Two long beams form the sides of a clamping frame, and this part joins them at each end. The long beams are 250 mm square with 24 mm corner radii. From the frame's middle, their inner faces are at y = ±465, and they share one level. When the clamps press, the beams pivot on a tie further in and squeeze the part endways with up to 110 kN and bend it in its upright plane with up to 18 kN·m, two million times. An oil distribution block, 200 mm along x, 80 mm along y and 80 mm high, sits centred on top, held by M8 screws at (x, y) = (50, 26) and (-50, -26). On the inner side a column's face stands 155 mm from the part's centreline. Make it for 24 a year.

The load is a push and a bend between two faces, so a straight piece of hollow section serves, welded at both ends. Its ends are shaped to the beams, as below. S355 matches the beams.

The section is 250 mm high, like the beams, so top and bottom come out flush. But between their 24 mm corners the beams are flat over only 202 mm, so ends sawn square at 930 mm would leave gaps of 6 to 24 mm at the top and bottom walls, which carry most of the bending. The tube is therefore 938 mm long over its top and bottom walls, with the side walls cut back to 930 mm over the flat and shaped to the beams' corners. That leaves a 2 mm root gap at the top and bottom walls, which are then welded right through; the tube slides in from the beams' ends. It is 200 mm wide, which matches the length of the oil block and leaves 55 mm to the column.

With an 8 mm wall the area is about 6,780 mm², and 110 kN gives 16 N/mm². The bending adds about 37 N/mm². The tube carries that with ease, but the end welds see it two million times and are still to be tested.

The two M8 threads are cut straight through the top wall. Its 8 mm gives one diameter of thread, enough to hold a block that carries only hoses.

CAD program (FreeCAD, mm):

```python
"""Upper end beam."""

import FreeCAD as App
import Part
from FreeCAD import Vector

X = Vector(1, 0, 0)
Y = Vector(0, 1, 0)
Z = Vector(0, 0, 1)
BEAM = (250, 250, 12)  # width, height, wall
UPPER_END_BEAM = (200, 250, 8)
BEAM_Y = 590
BEAM_IN = BEAM_Y - BEAM[0] / 2
WALL_REACH = 4  # top and bottom walls reach in over the beams' round corners, to a 2 mm root gap
OIL_BOLTS = [(50, 26), (-50, -26)]


def rounded_bar(dx, dy, dz, radius, way):
    """Box centred on the origin, with its edges along the way rounded."""
    box = Part.makeBox(dx, dy, dz, Vector(-dx / 2, -dy / 2, -dz / 2))
    edges = [e for e in box.Edges if abs(e.tangentAt(e.FirstParameter).dot(way)) > 0.9]
    return box.makeFillet(radius, edges)


def hollow_bar(size, length):
    """Rectangular hollow section to EN 10219, centred on the XZ plane."""
    w, h, wall = size
    outer = rounded_bar(w, length, h, 2 * wall, Y)
    inner = rounded_bar(w - 2 * wall, length, h - 2 * wall, wall, Y)
    return outer.cut(inner)


size = UPPER_END_BEAM
w, h, wall = size
d = 8
holes = OIL_BOLTS

beam = hollow_bar(size, 2 * (BEAM_IN + WALL_REACH))

# each end is cut to its beam's face and corners
beam_w, beam_h, beam_wall = BEAM
outline = rounded_bar(2 * w, beam_w, beam_h, 2 * beam_wall, X)
for side in (1, -1):
    beam = beam.cut(outline.translated(Vector(0, side * BEAM_Y, 0)))

for x, y in holes:
    beam = beam.cut(Part.makeCylinder(d / 2, wall, Vector(x, y, h / 2), -Z))

result = beam.removeSplitter()
Part.show(result)
```
